Chips and coolant fall on the open middle of a face-up chuck, and this part has to close it while staying easy to remove for service. Measured from the chuck's face and axis, it drops into a recess 88 mm across and 5 mm deep; three jaws at 90°, 210° and 330° have toothed rails that stand above the face and come in to 40.5 mm radius, while their lower fronts slide past 5.3 mm below the face. At the level of the recess's floor the rails' 2 mm root radius comes in to 39.5 mm, and a T-nut set fully in between the rails comes to 39 mm. Top jaws pass 1 mm above the face, and M5 button-head screws, heads 9.5 mm across and 2.75 mm high, go down at 36 mm radius midway between the jaws. It carries no load beyond its own handling; 1,200 a year.

With no load to carry, this can be a plain disc: C45, turned on a stub, milled, faced off and blackened.

It is 5 mm thick to fill the recess, and 87.6 mm across, which leaves 0.4 mm of play to drop it in. The underside stays flat, so the jaw fronts run 0.3 mm beneath it and few chips get through.

Three flats at 37.5 mm from the axis stay 3 mm clear of the toothed rails when the jaws are shut, 2 mm clear of the radius at their root and 1.5 mm clear of a T-nut set fully in. Counterbores 3 mm deep sink the screw heads below the surface and leave 2 mm of steel under them.

The middle rises by 0.6 mm, still 0.4 mm under the passing top jaws. That gives depth for an M6 lifting hole that stays blind, with 1 mm of steel below it, so nothing falls through into the mechanism.

CAD program (CadQuery, mm):

```python
"""Centre cover; z = 0 is its underside, 5 mm below the chuck's face, and z points up."""

import cadquery as cq

LEAD = 0.5                   # lead-in and edge chamfers
M6 = (6, 1, 5)
M5_CLEAR = 5.5
JAW_ANGLES = (330, 210, 90)
COVER_D, COVER_T, COVER_GAP, COVER_EDGE = 88, 5, 0.4, 0.3
COVER_FLAT = 37.5
CROWN_D, CROWN_H = 55, 0.6
COVER_SCREW_R = 36
COVER_SINK_D, COVER_SINK_H = 10.5, 3
LIFT_THREAD, LIFT_DRILL = 3, 4.6             # the M6 hole is blind, so that nothing falls in
BETWEEN_JAWS = [(a + 60) % 360 for a in JAW_ANGLES]


r, crown = (COVER_D - COVER_GAP) / 2, CROWN_D / 2
cover = (
    cq.Workplane("XZ")
    .polyline([(0, 0), (r - LEAD, 0), (r, LEAD), (r, COVER_T - COVER_EDGE), (r - COVER_EDGE, COVER_T), (crown, COVER_T),
               (crown - CROWN_H, COVER_T + CROWN_H), (0, COVER_T + CROWN_H)])
    .close()
    .revolve(360, (0, 0, 0), (0, 1, 0))
)

# Flats that clear the master jaws
flats = (
    cq.Workplane("XY")
    .polarArray(COVER_FLAT + r / 2, JAW_ANGLES[0], 360, len(JAW_ANGLES))
    .rect(r, COVER_D)
    .extrude(COVER_T)
)
cover = cover.cut(flats)

cover = (
    cover.copyWorkplane(cq.Workplane("XY", origin=(0, 0, COVER_T)))
    .polarArray(COVER_SCREW_R, BETWEEN_JAWS[0], 360, len(BETWEEN_JAWS))
    .cboreHole(M5_CLEAR, COVER_SINK_D, COVER_SINK_H)
    .faces("|Z").faces(">Z[-2]")
    .edges("%CIRCLE").edges(cq.selectors.RadiusNthSelector(0))
    .chamfer(LEAD)
)

# M6 to lift the cover out
cover = (
    cover.copyWorkplane(cq.Workplane("XY", origin=(0, 0, COVER_T + CROWN_H)))
    .pushPoints([(0, 0)])
    .cboreHole(M6[2], M6[0], LIFT_THREAD, LIFT_DRILL)
    .faces(">Z").edges(cq.selectors.RadiusNthSelector(0))
    .chamfer(COVER_EDGE)
)

result = cover
```
